- The frame that a cabinet door closes against: it carries the gasket in front, and the locks grip it from behind.
- Datum: lower hinge-side corner of the door opening; x away from the hinges, z up.
- Opening: 567 x 913 mm, with its upper far corner cut at 45°, from (317, 913) to (567, 663).
- Hinge side: a channel's wall ends at x = 49, and the frame butts on it and is welded to it.
- Gasket: 9 mm wide, unbroken; 4 to 13 mm inside the opening's edges, and at x = 51 to 60 beside the hinges.
- Support: a 14 mm wide spacer behind the panel, round the other edges.
- Two lock cams, at z = 94 and 595, bear from 3 mm inside the far edge inward, each on a flat 4 mm long. Together they pull with 250 N.
- The way into the cabinet should stay as wide as possible.
- 200 a year.

An unbroken gasket wants one flat face with no joints, so the frame is cut by laser in a single closed piece from 2 mm DC01.

Its strips are 28 mm wide: 14 mm behind the panel, welded to the spacer, and 14 mm into the opening, which carries the gasket with 1 mm to spare. Beside the hinges there is no panel to overlap, so the strip is only 12 mm wide. That leaves a clear way of 492 x 885 mm, less the cut corner.

Each cam pulls with 125 N, on average 8.5 mm from the spacer's edge. If 21 mm of the strip's length carries it, the stress is 125 x 8.5 / (21 x 2² / 6) = 76 MPa, which the sheet bears without a fold along its edge.

The model, in build123d:

```python
"""Door stop. The brief's datum lies at x = 227, y = 232, and its z is y here; the gasket lies on the face at z = 2."""

import functools
from math import sqrt
from build123d import *

SHEET = 2
TOP_Z = 1175
DESK_X = 555
OPENING = (227, 794, 232, 1145)
DOOR_RIM = 21
POCKET = (276, -124)


def outline(points, plane=Plane.XY):
    area = sum(a[0] * b[1] - b[0] * a[1] for a, b in zip(points, points[1:] + points[:1]))
    with BuildSketch(plane) as sketch:
        Polygon(*(points if area > 0 else points[::-1]), align=None)
    return sketch.sketch


SLOPE = DESK_X + TOP_Z  # x + z on the cabinet's sloping face, 29 outside the opening's cut corner


def door_outline(grow, rear=None, front=None):
    """The opening, grown all round; rear and front set its upright edges instead."""
    x0, x1, z0, z1 = (v + s * grow for v, s in zip(OPENING, (-1, 1, -1, 1)))
    x0, x1 = rear or x0, front or x1
    slope = SLOPE - (DOOR_RIM + 8 - grow) * sqrt(2)
    return [(x0, z0), (x1, z0), (x1, slope - x1), (slope - z1, z1), (x0, z1)]


STOP_LAP = 14  # the door stop reaches so far behind the side, and so far into the opening


@functools.cache
def make_door_ring(outer, inner, thick):
    """A closed frame, whose edges lie so far inside the opening; beside the hinges they are set from the channel's wall."""
    with BuildPart() as part:
        extrude(outline(door_outline(-outer, POCKET[0] + max(outer - 2, 0))), thick)
        extrude(outline(door_outline(-inner, POCKET[0] + inner - 2)), thick, mode=Mode.SUBTRACT)
    return part.part


result = make_door_ring(-STOP_LAP, STOP_LAP, SHEET)
```
